The little finger of our child's prosthetic hand has no motor. It needs a root block that carries its hinge and can be exchanged with it. One per hand, 100 a year.

Origin at the wrist's centre, x toward the little finger, y toward the back, z toward the fingers.
- Hinge axis through (28.5, -6.5, 68.5), across the finger, which is fanned 10 degrees outward.
- The finger's barrel is 6.5 mm wide and 12 mm across, and 7.4 mm wide over two rubber rings that want 0.3 mm of squeeze each. It turns on a 2 mm pin, 12 mm long, which stands fast in the root. Its stop lugs reach 7.6 mm from the axis and land on a floor 6.4 mm below it. It bends 90 degrees toward the palm's front, and its shoulder, 12.2 mm across, starts 10 mm from the axis.
- Palm seat: back wall y = 1.4; floor and side wall meet at x = 20.2, z = 51, tilted 6 degrees outward.
- Two M2 screws come through the back wall at (x, z) = (24.3, 53.7) and (25.2, 58.5).
- The outside continues the palm, which widens toward the fingers: (14, -17), (29, -14.5), (33, -3) in x, y at z = 56, and (16, -16.5), (34, -14.5), (38, -2) at z = 72.

This is a fork with a palm-shaped outside. For 100 a year it is printed in ABS, on its flat back, so the fork's faces stand upright.

The fork is 6.8 mm wide. That squeezes each rubber ring by 0.3 mm and gives the friction that holds the finger where the child sets it. At the mouth the fork flares to 7.4 mm, so the rings enter freely and are squeezed on the way in. Its floor lies 6.4 mm below the axis: the barrel clears it by 0.4 mm, and the lugs stop on it.

The pin's hole is reamed through both ears in line, to 1.97 mm for a press fit. It is blind and opens toward the palm, so no hole shows outside and the palm's wall keeps the pin in.

The ears are rounded to 9.7 mm about the axis, with a 1.8 mm chamfer on the outer one. Below the axis the front of the inner ear stands upright, 9.6 mm from the axis (y = -16.1), down to the level of the fork's floor. If it followed the palm there, it would slope out to about 10.3 mm, and the bent finger's shoulder would strike it by about 0.3 mm, some 3 degrees before the lug stops. Upright, it clears the shoulder by 0.4 mm, at the cost of a step of under 1 mm in the palm's outside. Two threaded inserts in the back take the screws, and a seam of 0.3 mm parts the block from the palm's floor and side wall.

The part in FreeCAD (millimetres):

```python
"""Little root."""

import math
import FreeCAD as App
import Part
from FreeCAD import Vector

WRIST_D, PALM_STEP = 41, 8
PALM_ROWS = [
    [(-22.5, 4), (-23, -8), (-16, -17), (-6, -20.5), (4, -20), (13.5, -16.5), (19.5, -7), (19.5, 5), (15, 14), (5, 19), (-6, 19), (-16.5, 14)],
    [(-25, 3), (-26, -11), (-19, -21.5), (-8, -24), (2, -21), (12, -21), (20.5, -11), (21, 3), (17, 13), (6, 18), (-6, 18), (-18.5, 13)],
    [(-27.5, 1), (-30, -14), (-23, -27), (-10, -26.5), (1, -18.5), (13, -21.5), (22.5, -14), (23.5, 2), (19, 12), (7, 17), (-7, 17), (-20, 12.5)],
    [(-29.5, -1), (-35, -17), (-26, -29), (-11, -25.5), (1, -16.5), (13, -19.5), (23.5, -15), (25, 1), (20, 12), (7, 16.5), (-8, 16.5), (-21.5, 12)],
    [(-31, -1), (-37, -17), (-28, -25), (-12, -21.5), (0, -15.5), (13, -17.5), (24.5, -15), (26.5, 0), (21, 11), (7, 16), (-9, 16), (-22.5, 11.5)],
    [(-31.5, 0), (-34, -13), (-26, -19), (-13, -17.5), (-1, -15.5), (13, -16.5), (26, -15), (29, -2), (22.5, 10), (7, 15), (-9, 15), (-23, 11)],
    [(-31, 1), (-31, -8), (-25, -14.5), (-14, -15.5), (-2, -15.5), (14, -17), (29, -14.5), (33, -3), (24, 8.5), (7, 13.5), (-9, 13.5), (-23.5, 10)],
    [(-31.5, 3), (-31.5, -6.5), (-26, -14), (-14, -16), (-2, -16), (15, -17), (32, -14.5), (36.5, -3), (25, 7.5), (7, 12.5), (-9, 12.5), (-24, 10.5)],
    [(-32.5, 4), (-32, -6), (-26.5, -13.5), (-14, -16), (-2, -16.5), (16, -16.5), (34, -14.5), (38, -2), (25, 7), (8, 12), (-9, 12), (-24, 11)],
    [(-33, 4), (-32.5, -6), (-26.5, -13.5), (-14, -16), (-2, -16.5), (16, -16.5), (35, -14.5), (39, -2), (25, 7), (8, 12), (-9, 12), (-24, 11)],
    [(-33, 4), (-32.5, -6), (-26.5, -13.5), (-14, -16), (-2, -16.5), (16, -16.5), (35, -14.5), (39, -2), (25, 7), (8, 12), (-9, 12), (-24, 11)],
]
PRESS = 0.03
LITTLE_AT = (28.5, -6.5, 68.5)
LITTLE_FAN = 10
ROOT_AT = (20.2, 0, 51)
ROOT_LEAN = 6
ROOT_BACK = 1.4
ROOT_SEAM = 0.3
ROOT_EAR_R, ROOT_SIDE, ROOT_EAR_CHAMFER, ROOT_SLOT_W, ROOT_SLOT_FLOOR = 9.7, 7.3, 1.8, 6.8, -6.4
ROOT_X, ROOT_Z = (20.7, 36.9), (50.5, 79)  # flats that blunt its four corners
ROOT_SCREWS = [(24.3, 53.7), (25.2, 58.5)]  # (x, z)
PIVOT_D = 2
FORK_FLARE = 0.3
O_RING_SEAT_D = 6.2
M2_INSERT_D = 3
FAR = 60  # how far a cut runs out


def polar(r, bearing):
    return r * math.cos(math.radians(bearing)), r * math.sin(math.radians(bearing))


def placed(shape, placement):
    return shape.transformed(placement.toMatrix())


ACROSS = App.Rotation(Vector(0, 1, 0), Vector(0, 0, 1), Vector(1, 0, 0))
LITTLE = App.Placement(Vector(*LITTLE_AT), App.Rotation(Vector(0, 1, 0), LITTLE_FAN))
LITTLE_ROOT_BORE = (LITTLE * App.Placement(Vector(-8, 0, 0), App.Rotation(Vector(0, 1, 0), -90)), 14)  # mouth and depth
ROOT = App.Placement(Vector(*ROOT_AT), App.Rotation(Vector(0, 1, 0), ROOT_LEAN))


def ring(points):
    curve = Part.BSplineCurve()
    curve.interpolate(Points=points, PeriodicFlag=True, Parameters=[float(k) for k in range(len(points) + 1)])
    return Part.Wire([curve.toShape()])


def palm_body():
    """The palm without its thumb, lofted through the rows and three levels between each two of them."""
    rows = [[polar(WRIST_D / 2, 165 + 30 * k) for k in range(12)], *PALM_ROWS]
    rows = [[Vector(x, y, k * PALM_STEP) for x, y in row[-2:] + row[:-2]] for k, row in enumerate(rows)]
    for _ in range(2):
        ends = [[a * 2 - b for a, b in zip(rows[0], rows[1])], *rows, [a * 2 - b for a, b in zip(rows[-1], rows[-2])]]
        halves = [[((b + c) * 9 - a - d) * (1 / 16) for a, b, c, d in zip(*ends[k:k + 4])] for k in range(len(rows) - 1)]
        rows = [row for pair in zip(rows, halves) for row in pair] + rows[-1:]
    return Part.makeLoft([ring(row) for row in rows], True, False, False, 8)


def web(outline, width):
    """An outline (y, z), drawn out across the hand."""
    points = [Vector(-width / 2, y, z) for y, z in outline]
    return Part.Face(Part.makePolygon(points + points[:1])).extrude(Vector(width, 0, 0))


def drilled(d, depth):
    """The room that a drill leaves, from z = 0 down."""
    tip = Part.makeCone(0, d / 2, 0.3 * d, Vector(0, 0, -depth - 0.3 * d))
    return Part.makeCylinder(d / 2, depth, Vector(0, 0, -depth)).fuse(tip)


def fork_flare(fork, start):
    """The lead-in at a fork's mouth, which squeezes the O-rings as they go in."""
    half = fork / 2
    outline = [(-half, start), (half, start), (half + 2 * FORK_FLARE, start + 6 * FORK_FLARE), (-half - 2 * FORK_FLARE, start + 6 * FORK_FLARE)]
    points = [Vector(x, -O_RING_SEAT_D / 2, z) for x, z in outline]
    return Part.Face(Part.makePolygon(points + points[:1])).extrude(Vector(0, O_RING_SEAT_D, 0))


ear = placed(Part.makeCylinder(ROOT_EAR_R, FAR), App.Placement(Vector(ROOT_SIDE - FAR, 0, 0), ACROSS))
ear = ear.makeChamfer(ROOT_EAR_CHAMFER, [e for e in ear.Edges if e.CenterOfMass.x > ROOT_SIDE - 0.1])

# Upright in front down to the fork's floor, to clear the bent finger's shoulder
front = web([(-15, -30), (15, -30), (15, -1), (0.1 - ROOT_EAR_R, -1), (0.1 - ROOT_EAR_R, ROOT_SLOT_FLOOR), (-15, ROOT_SLOT_FLOOR)], FAR)
keep = placed(ear.fuse(front.translated(Vector(ROOT_SIDE - FAR / 2, 0, 0))).removeSplitter(), LITTLE)
keep = keep.common(placed(Part.makeBox(FAR, FAR, FAR, Vector(ROOT_SEAM, ROOT_BACK - FAR, ROOT_SEAM)), ROOT))
keep = keep.common(Part.makeBox(ROOT_X[1] - ROOT_X[0], FAR, ROOT_Z[1] - ROOT_Z[0], Vector(ROOT_X[0], -FAR / 2, ROOT_Z[0])))
keep = keep.removeSplitter()

root = palm_body().common(keep)
root = root.cut(placed(Part.makeBox(ROOT_SLOT_W, FAR, FAR, Vector(-ROOT_SLOT_W / 2, -FAR / 2, ROOT_SLOT_FLOOR)), LITTLE))
root = root.cut(placed(fork_flare(ROOT_SLOT_W, ROOT_EAR_R - 3 * FORK_FLARE), LITTLE))
root = root.cut(placed(drilled(PIVOT_D - PRESS, LITTLE_ROOT_BORE[1]), LITTLE_ROOT_BORE[0]))
for x, z in ROOT_SCREWS:
    root = root.cut(Part.makeCylinder(M2_INSERT_D / 2, 5, Vector(x, ROOT_BACK, z), Vector(0, -1, 0)))

result = root.removeSplitter()
Part.show(result)
```
